This is the forearm frame of a child's wrist-driven prosthetic hand. It anchors five cords that close the fingers when the wrist bends.

Datum: middle of the wrist axis, X forward, Y to the thumb, Z to the back of the hand.

- Palm: hinges on two ears, 5 mm thick, inner faces at Y ±34.6. Posts have 5.16 × 12.7 mm barrels; a 1 mm washer goes between.
- Arm: 47 mm wide, its back at Z 18, under 4 mm of foam.
- Strap: 48 × 1.5 mm fabric centred near X −65 below the arm and X −72 above it, held by three posts (barrel 6.35 mm long, head 9.5 with two flats 7.8 apart) with 12.7 × 1.2 mm washers.
- Cords: leave the palm at X −11, Z 27, Y 0, ±4.8 and ±9.6. Each ties to a square slider, 4.4 × 18 mm, drawn back by a 2.2 × 16 mm screw.

The cords pull 107 N together, and one alone can take all of it if its finger is caught. The arm pushes back with up to 71 N at X −42. Stay ahead of X −120. Everyday wear to 40 °C; 50 a year, each to measure.

Fifty frames a year in varying sizes point to printing, in PLA. It prints standing on its rails, so the layers run along them.

Two rails 55 mm apart clear arm and foam. Each is 5.8 mm thick: with washer and ear that makes 11.8 mm on a 12.7 mm barrel, so the hinge stays free. Half of 71 N at 26 mm bends a rail, 14 mm high, with 920 N mm, or 5 MPa; from there a gusset rises into the bridge.

The bridge is 6.4 mm thick, to suit the 6.35 mm barrels. A recess takes the strap, deep enough for the washers to lie flush and squeeze the fabric by 0.3 mm.

Three slider pockets share a central hump and one sits at each rear corner, so the cords fan out without crossing. The pockets are 5 mm square and 13 mm deep. A 3 mm rear wall carries the screw heads.

The part in CadQuery (millimetres):

```python
"""Gauntlet."""

from math import atan2, copysign, cos, degrees, pi, radians, sin, tan
import cadquery as cq

HEAD_D = 9.5
STRAP_POST_L = 6.35
BORE, LEAD_IN = 5.3, 0.3  # drilled: a running fit on the barrel
ARM_WASHER = (5.6, 12.7, 1.2)  # SAE No. 10, on the forearm strap: bore, outside, thickness
HEAD_FLATS = 7.8  # across the heads of that strap's posts, which lie between the tensioner's humps and can't turn there
GAUNTLET_L, RAIL_IN, RAIL_T, RAIL_R, RAIL_NOSE = 97, 27.5, 5.8, 7, 1
RAIL_OUT = RAIL_IN + RAIL_T
BRIDGE_FRONT, BRIDGE_REAR, BRIDGE_TOP, BRIDGE_UNDER = -43, -95.5, 28.4, 22
BRIDGE_OUT = [(RAIL_OUT, 11.7, 6), (26.5, 23.3, 3), (11, BRIDGE_TOP, 3)]
BRIDGE_IN = [(RAIL_IN, 9.5, 8), (22.5, 17.8, 8), (10, BRIDGE_UNDER, 8)]
GUSSET = [(-26, RAIL_R, 12), (-39, 15, 3), (BRIDGE_FRONT, 23), (BRIDGE_FRONT, 27), (BRIDGE_FRONT - 5, 29.5)]
FRONT_LAND = [(BRIDGE_FRONT, 10, 20), (-41, 23, 3), (-36, 25)]  # takes the sharp edge off the bridge's front, over the liner
HUMP_FRONT, HUMP_HALF, HUMP_TOP, CORNER_HUMP_R, HUMP_FLARE = -79.5, 13, 38, 5, 25
TOP_WINDOW = [(-69.5, 1.2), (-53, 0.2), (-61, -4.6)]  # on each slope: X, and outward from the slope's middle
TOP_DENT, TOP_DENT_POINT = [(-77, 5.5), (-50, 5), (-50.5, -4), (-61, -12), (-71, -6)], (-61, -1, -3)
SIDE_WINDOW = [(-45.5, 14, 0.7), (-74.5, 14, 0.7), (-67, 21, 0.7)]
FACET_POST_X, CROWN_POST_X = -85, -68
PIN_W = 4.4
PIN_PLAY = 0.3
PIN_TRAVEL = 13
PIN_PITCH = 7.4
PIN_Z = 32.6
CORNER_PIN = (28.3, 26.6)
PIN_AT = {"thumb": CORNER_PIN, "index": (PIN_PITCH, PIN_Z), "middle": (0, PIN_Z), "ring": (-PIN_PITCH, PIN_Z), "little": (-CORNER_PIN[0], CORNER_PIN[1])}
TENSION_CLEAR = 2.7
STRAP_T = 1.5
STRAP_PLAY = 0.4
CEMENT = 0.03  # between the forearm strap and its recess
STRAP_SQUEEZE = 0.3
ARM_STRAP_X, ARM_STRAP_W = -65.5, 48
ARM_STRAP_SETBACK = 7  # it steps back along the walls, which puts its rear posts 2 diameters from its edge
ARM_STRAP_LIFT, ARM_ARCH_R = BRIDGE_TOP - BRIDGE_UNDER - STRAP_POST_L + ARM_WASHER[2] - STRAP_SQUEEZE, 5
ARM_LOOP_HIGH = 41
ARM_UNDER_RAIL, ARM_SHOULDER = (-8.5, 3), (-11.5, 6)  # the slack loop bulges out from under the rails: Z and radius of its two turns


def corners(path):
    """Each corner of an open path: the point, its radius, the ways in and out and the angle (left is positive)."""
    points = [cq.Vector(*p[:2]) for p in path]
    for a, b, c, p in zip(points, points[1:], points[2:], path[1:]):
        u, v = (b - a).normalized(), (c - b).normalized()
        yield b, p[2] if len(p) == 3 else 0, u, v, atan2(u.cross(v).z, u.dot(v))


def turns(path):
    """The start, the end and the radius of the arc at each corner of an open path."""
    for corner, r, u, v, angle in corners(path):
        reach = r * tan(abs(angle) / 2)
        yield corner - u * reach, corner + v * reach, r


def outline(workplane, points):
    """A closed outline; a third number rounds that corner."""
    arcs = list(turns([points[-1], *points, points[0]]))
    workplane = workplane.moveTo(arcs[-1][1].x, arcs[-1][1].y)
    for start, end, r in arcs:
        workplane = workplane.lineTo(start.x, start.y)
        if r:
            workplane = workplane.tangentArcPoint((end.x, end.y), relative=False)
    return workplane.close()


def both_sides(half, axis=0):
    """Half an outline, and its mirror image in reverse."""
    return [*half, *[tuple(-v if k == axis else v for k, v in enumerate(p)) for p in half[::-1]]]


def across(points, width, y=0):
    """A profile in x and z, drawn out along y."""
    return outline(cq.Workplane("XZ", origin=(0, y + width / 2, 0)), points).extrude(width)


def upright(points, low, high):
    """A profile in x and y, drawn out along z."""
    return outline(cq.Workplane("XY", origin=(0, 0, low)), points).extrude(high - low)


def along(points, start, end):
    """A profile in y and z, drawn out along x."""
    return outline(cq.Workplane("YZ", origin=(start, 0, 0)), points).extrude(end - start)


def pin_bore(faces, y=0):
    """A bore along y for a post, with a lead-in at each of the two faces."""
    r, half = BORE / 2, faces / 2
    profile = both_sides([(0, half + 1), (r + LEAD_IN, half + 1), (r + LEAD_IN, half), (r, half - LEAD_IN)], 1)
    return cq.Workplane("XY").polyline([(u, v + y) for u, v in profile]).close().revolve(360, (0, 0, 0), (0, 1, 0))


def oval_point(angle, half_a, half_b, fullness):
    """On an oval that is an ellipse at fullness 2 and nearly square at 6."""
    c, s = cos(angle), sin(angle)
    reach = (abs(c) ** fullness + abs(s) ** fullness) ** (-1 / fullness)
    return half_a * reach * c, half_b * reach * s


def left_of(way):
    return cq.Vector(-way.y, way.x).normalized()


def shifted(path, gap):
    """The path that runs beside this one, gap to its left."""
    ends = [cq.Vector(*p) + left_of(cq.Vector(*b[:2]) - cq.Vector(*a[:2])) * gap for p, a, b in ((path[0], *path[:2]), (path[-1], *path[-2:]))]
    bends = [(b + (left_of(u) - u * tan(angle / 2)) * gap, r - copysign(1, angle) * gap) for b, r, u, _, angle in corners(path)]
    return [(ends[0].x, ends[0].y), *[(p.x, p.y, r) for p, r in bends], (ends[1].x, ends[1].y)]


def arm_strap_arch():
    """The forearm strap's outer face inside the gauntlet: it lies on the liner along the walls, and higher under the roof."""
    roof = shifted(liner_path(), -STRAP_T - ARM_STRAP_LIFT)[2:4]
    return both_sides([shifted(liner_path(), -STRAP_T)[1], *[(y, z, ARM_ARCH_R) for y, z, _ in roof]])


def arm_strap_reach(play=0):
    """The room between the forearm strap's two edges, which step back along the straight of each wall."""
    under_rail, wall_top = turns([(ARM_LOOP_HIGH, *ARM_SHOULDER), (RAIL_IN + STRAP_T, *ARM_UNDER_RAIL), *arm_strap_arch()[:2]])
    low, high = under_rail[1].y, wall_top[0].y
    edge = both_sides([(ARM_STRAP_W / 2 + play, z) for z in (-40, low, high, 40)])
    return across([(ARM_STRAP_X + x - ARM_STRAP_SETBACK * (z > low), z) for x, z in edge], 120)


def slope_seat(side):
    """On the middle line of one of the bridge's two slopes."""
    (y0, z0, _), (y1, z1, _) = BRIDGE_IN[1:]
    middle = cq.Location((0, side * (y0 + y1) / 2, (z0 + z1) / 2), (1, 0, 0), -side * degrees(atan2(z1 - z0, y0 - y1)))
    return middle * cq.Location((0, 0, BRIDGE_TOP - BRIDGE_UNDER))


def gauntlet_post_seats():
    """Under the heads of the forearm strap's posts: one on each slope and one on the crown."""
    return [*[slope_seat(side) * cq.Location((FACET_POST_X, 0, 0)) for side in (1, -1)], cq.Location((CROWN_POST_X, 0, BRIDGE_TOP))]


def flatted_head(height, play=0):
    flats = cq.Workplane("XY").rect(2 * HEAD_D, HEAD_FLATS + 2 * play).extrude(height)
    return cq.Workplane("XY").circle(HEAD_D / 2 + play).extrude(height).intersect(flats)


def liner_path():
    return both_sides([(RAIL_IN, -RAIL_R), *BRIDGE_IN])


def pyramid(base, apex):
    """A solid with flat sides from a polygon to a point."""
    rims = [base, *[[a, b, apex] for a, b in zip(base, base[1:] + base[:1])]]
    faces = [cq.Face.makeFromWires(cq.Wire.makePolygon([cq.Vector(*p) for p in rim], close=True)) for rim in rims]
    return cq.Workplane(obj=cq.Solid.makeSolid(cq.Shell.makeShell(faces)))


flank = across(
    [(RAIL_NOSE, -RAIL_R), (RAIL_NOSE, RAIL_R), *GUSSET, (BRIDGE_REAR, GUSSET[-1][1]), (BRIDGE_REAR, 20), (-GAUNTLET_L, RAIL_R), (-GAUNTLET_L, -RAIL_R, 3)], 80
).union(cq.Workplane("XZ", origin=(RAIL_NOSE, 40, 0)).circle(RAIL_R).extrude(80))

hump_l = HUMP_FRONT - BRIDGE_REAR
r, c, s = CORNER_HUMP_R, cos(radians(HUMP_FLARE)), sin(radians(HUMP_FLARE))
corner_humps = (
    cq.Workplane("YZ", origin=(BRIDGE_REAR, *CORNER_PIN))
    .moveTo(r, -6)
    .lineTo(r, 0)
    .threePointArc((0, r), (-r * c, r * s))
    .lineTo(-r * c - 6 * s, r * s - 6 * c)  # its inner flank leans into the slope
    .lineTo(-r, r * s - 6 * c - (r * c + 6 * s - r) * s / c)
    .lineTo(-r, -6)
    .threePointArc((0, -6 - r), (r, -6))
    .close()
    .extrude(hump_l)
    .mirror("XZ", (0, 0, 0), union=True)
)
housing = (
    cq.Workplane("YZ", origin=(BRIDGE_REAR, 0, BRIDGE_TOP - 2))
    .spline([oval_point(k * pi / 12, HUMP_HALF, HUMP_TOP - BRIDGE_TOP + 2, 3.2) for k in range(24)], periodic=True)
    .close()
    .extrude(hump_l)
    .union(corner_humps)
    .faces(">X")
    .edges()
    .fillet(0.8)
)

foot = (RAIL_IN + STRAP_T, -12)
recess = along(shifted([foot, *arm_strap_arch(), (-foot[0], foot[1])], -CEMENT), -100, 10).intersect(arm_strap_reach(STRAP_PLAY))

gauntlet = (
    along(both_sides([(RAIL_OUT, -10), *BRIDGE_OUT]), -100, 10)
    .intersect(flank)
    .union(housing)
    .cut(along(both_sides([(RAIL_IN, -12), *BRIDGE_IN]), -100, 10))
    .cut(upright(both_sides(FRONT_LAND, 1), 0, BRIDGE_TOP))
)

# The strap lies in a recess under the bridge and down both walls
gauntlet = gauntlet.cut(recess)

# Windows in the slopes and the walls, and the bores for the wrist posts
for side in (1, -1):
    x, y, z = TOP_DENT_POINT
    dent = pyramid([(u, side * v, 0.5) for u, v in TOP_DENT], (x, side * y, z))
    window = dent.union(upright([(u, side * v) for u, v in TOP_WINDOW], -10, 0))
    gauntlet = (
        gauntlet.cut(cq.Workplane(obj=window.val().moved(slope_seat(side))))
        .cut(across(SIDE_WINDOW, 16, side * 30))
        .cut(pin_bore(RAIL_T, side * (RAIL_IN + RAIL_T / 2)))
    )

# Tensioner pockets, and the holes for its screws
pockets = (
    cq.Workplane("YZ", origin=(HUMP_FRONT - PIN_TRAVEL, 0, 0))
    .pushPoints(list(PIN_AT.values()))
    .rect(PIN_W + 2 * PIN_PLAY, PIN_W + 2 * PIN_PLAY)
    .extrude(PIN_TRAVEL + 1)
    .edges("|X")
    .fillet(0.5)
)
screw_holes = cq.Workplane("YZ", origin=(BRIDGE_REAR, 0, 0)).pushPoints(list(PIN_AT.values())).circle(TENSION_CLEAR / 2).extrude(5)
gauntlet = gauntlet.cut(pockets).cut(screw_holes)

post = cq.Workplane("XY", origin=(0, 0, -8)).circle(BORE / 2).extrude(16).union(flatted_head(12, 0.2))
for seat in gauntlet_post_seats():
    gauntlet = gauntlet.cut(cq.Workplane(obj=post.val().moved(seat)))

result = gauntlet
```
